Each hinge of a log grapple's clamp is a fork, and this part is its inboard half, carrying 15 kN from a 30 mm pin that turns with the clamp. From the pin's axis, an 85 mm drive tube passes through 92 mm below. The face toward the tine stands 45 mm from the hinge's centre plane. The fork's outboard half is a 100 mm wide arm that slants inward at 27° under the tine's nose. Its inner face crosses the plane of this part's tine-side face 389 mm below the pin, and from about 277 mm down it curves backward. This part should also prop that arm against twisting. The yearly number is 400.

Propping the slanting arm calls for a closed triangle, so the part runs straight down from the pin until it meets the slant, 389 mm below. It can then be a flat plate: 15 mm S355, laser cut, with no bends. The pin bears on it with 15,000 / (15 × 30) = 33 MPa.

The width of 100 mm matches the outboard arm. The lower end is swept back by 17 mm to follow that arm's curve, so the two still overlap where they are welded. The end is cut square. Against the 27° slant this leaves an open corner of 63°, which a fillet can reach.

The tube hole is 85.4 mm, so the plate slides on. It leaves 7 mm of plate on each side, and the welded tube carries the load past it. The pin hole is bored while the plate is loose and is lined up on a mandrel in the jig.

The part in CadQuery (millimetres):

```python
"""Inner arm."""

from math import asin, cos, radians, sin, tan
import cadquery as cq

TUBE_D = 85
TUBE_PLAY = 0.4
SLEEVE_L = 88
ARM_T = 15
ARM_W = 100
FORK_GAP = SLEEVE_L + 2
TORQUE_TUBE_DROP = 92
CRANK_ANGLE, CRANK_R, CRANK_K, CRANK_LINES = 27, 45, 0.43, (214, 604)
CLAW_START = 285
MAIN_D = 30
CRANK_ALLOWANCE = radians(CRANK_ANGLE) * (CRANK_R + CRANK_K * ARM_T)
CRANK_FROM = CRANK_LINES[0] - CRANK_ALLOWANCE / 2
INNER_ARM_L = (CRANK_FROM + CRANK_R * sin(radians(CRANK_ANGLE))
               + (FORK_GAP - CRANK_R * (1 - cos(radians(CRANK_ANGLE)))) / tan(radians(CRANK_ANGLE)))
INNER_ARM_SWEEP = 17

half, straight = ARM_W / 2, CLAW_START - 8

# the swept sides are arcs tangent to the straight ones
drop = INNER_ARM_L - straight
sweep_r = (INNER_ARM_SWEEP**2 + drop**2) / (2 * INNER_ARM_SWEEP)
mid_angle = asin(drop / sweep_r) / 2
mid_x = sweep_r * (1 - cos(mid_angle))
mid_y = -straight - sweep_r * sin(mid_angle)

result = (
    cq.Workplane("XY")
    .moveTo(half, 0)
    .lineTo(half, -straight)
    .threePointArc((half - mid_x, mid_y), (half - INNER_ARM_SWEEP, -INNER_ARM_L))
    .lineTo(-half - INNER_ARM_SWEEP, -INNER_ARM_L)
    .threePointArc((-half - mid_x, mid_y), (-half, -straight))
    .lineTo(-half, 0)
    .threePointArc((0, half), (half, 0))
    .close()
    .moveTo(0, 0)
    .circle(MAIN_D / 2)
    .moveTo(0, -TORQUE_TUBE_DROP)
    .circle((TUBE_D + TUBE_PLAY) / 2)
    .extrude(ARM_T / 2, both=True)
)
```
